- A ground runner on one side of a 26 kg spraying drone.
- Datum: its middle, y along its length.
- Two leg joints grip it in 18 mm bores, each 48 mm long and centred at y = ±114.9, with an M4 bolt across, 12° from level.
- A rubber foot for an 18 mm round covers the last 60 mm of each end. Only the feet touch flat ground.
- The feet must reach at least 380 mm apart overall, so that the drone doesn't pitch over.
- Worst landing: 516 N on this side, shared by both ends.
- It is dragged over stones and stands in wet crops.
- 4,000 are needed yearly.

Joints and feet all want an 18 mm round, so this is a straight tube, sawn and drilled.

Joint and foot together need 139 + 60 = 199 mm from the middle. I make the tube 430 mm long, which leaves 16 mm free between each joint and foot and passes the 380 mm asked for.

The worst case is 258 N right at a tip, 100 mm from the leg: 25.8 N m. With a 1.5 mm wall the section modulus is 296 mm³, so the stress is 87 MPa. 6061-T6 yields at about 240.

The two 4.5 mm bolt holes lie 12° from level, close to the neutral plane of that bending, so they cost little strength. Anodising protects the surface.

The part in CadQuery (millimetres):

```python
"""Skid, drawn with its bolt holes level, along x. On the drone it is turned 12° about its length."""

import math
import cadquery as cq

CLEAR_M4 = 4.5
LEVEL, STEP = 450, 25
FLOOR = 3
FRONT_FLOOR = LEVEL - 2 * STEP
LEG_D, LEG_WALL, LEG_SPLAY, LEG_TURN = 18, 1.5, 13, 17
LEG_TOP = (104, 89, FRONT_FLOOR - FLOOR)
LEG_RUN = (math.tan(math.radians(LEG_SPLAY)) * math.cos(math.radians(LEG_TURN)), math.tan(math.radians(LEG_SPLAY)) * math.sin(math.radians(LEG_TURN)))
FOOT_D = 28
SKID_L = 430
SKID_Z = FOOT_D / 2


def leg_point(leg, z):
    drop = LEG_TOP[2] - z
    return cq.Vector(leg[0] * (LEG_TOP[0] + LEG_RUN[0] * drop), leg[1] * (LEG_TOP[1] + LEG_RUN[1] * drop), z)


SKID_BOLT = leg_point((1, 1), SKID_Z).y

bolt_holes = (
    cq.Workplane("YZ")
    .workplane(offset=-10)
    .pushPoints([(-SKID_BOLT, 0), (SKID_BOLT, 0)])  # spots are (y, z)
    .circle(CLEAR_M4 / 2)
    .extrude(20)
)

skid = (
    cq.Workplane("XZ")
    .workplane(offset=-SKID_L / 2)
    .circle(LEG_D / 2)
    .circle(LEG_D / 2 - LEG_WALL)
    .extrude(SKID_L)
    .cut(bolt_holes)
)

result = skid
```
